Seals a socket's plastic flange to a panel, outdoors, IP44, -25 to 40 °C. All positions are from the socket's axis.
- Flange recess: 55.4 square, corners R4, 1.6 deep. The flange's lip lands on the panel when the screws are tight.
- Pressing faces in the recess: a ring from 44.4 to 50.6 across, a collar round each screw, and a narrow ledge along the edge.
- Centring ring: 44.4 across, passing through the gasket into a 45 panel hole.
- Four M5 screws on a 47 square, through 5.5 flange holes; water must not follow them into the cabinet.
- It must stay on the socket in the box and until the socket is mounted.
- 100,000 a year.

EPDM withstands weather and cold, and a flat gasket can be die cut from sheet with no mould.

The recess sets the thickness: 2 mm of rubber in 1.6 gives a squeeze of a fifth, and the flange's lip stops the screws from crushing it further. The outline is 55 square, 0.2 a side inside the recess.

The bore is 44.8, free on the centring ring, so the rubber is not stretched out of shape. Four small nibs reach in 0.5 past the ring's surface and hold the gasket on until mounting.

The screw holes are 4, the size of the thread's root, so that the rubber grips the whole thread. Holes of 5 would not surely seal the screws: an M5 thread is at most 4.98 across, so the squeezed rubber would close on its crests but need not fill its groove, and water could follow that into the cabinet. The screws are turned through the rubber with the socket held on the panel, so that they don't push the gasket off its nibs.

The holes leave only 2 of rubber between hole and edge, which is thin to handle but backed by the flange's collar and ledge.

CAD program (FreeCAD, mm):

```python
"""Flange gasket."""

import FreeCAD as App
import Part
from FreeCAD import Vector

PLAY = 0.2
FIX_PITCH = 47
RING_R = 22.2
GASKET = 55
GASKET_R = 4
GASKET_T = 2
GASKET_BORE_R, GASKET_HOLE = RING_R + PLAY, 4  # free on the centring ring, and tight on the thread of the M5 panel screws
NIB_R, NIB_GRIP = 1.5, 0.5  # four nibs hold the gasket on the ring without stretching it

origin, z_axis = Vector(0, 0, 0), Vector(0, 0, 1)

gasket = Part.makeBox(GASKET, GASKET, GASKET_T, Vector(-GASKET / 2, -GASKET / 2, 0))
corners = [e for e in gasket.Edges if abs(e.BoundBox.ZLength - GASKET_T) < 0.01]
gasket = gasket.makeFillet(GASKET_R, corners)

# the bore's seam is turned to 45 degrees, where a nib covers it
bore = Part.makeCylinder(GASKET_BORE_R, GASKET_T).rotated(origin, z_axis, 45)
gasket = gasket.cut(bore)

nib = Part.makeCylinder(NIB_R, GASKET_T, Vector(RING_R + NIB_R - NIB_GRIP, 0, 0))
nibs = [nib.rotated(origin, z_axis, angle) for angle in (45, 135, 225, 315)]
gasket = gasket.fuse(nibs).removeSplitter()

holes = [
    Part.makeCylinder(GASKET_HOLE / 2, GASKET_T, Vector(x, y, 0))
    for x in (-FIX_PITCH / 2, FIX_PITCH / 2)
    for y in (-FIX_PITCH / 2, FIX_PITCH / 2)
]
gasket = gasket.cut(holes)

result = gasket
Part.show(result)
```
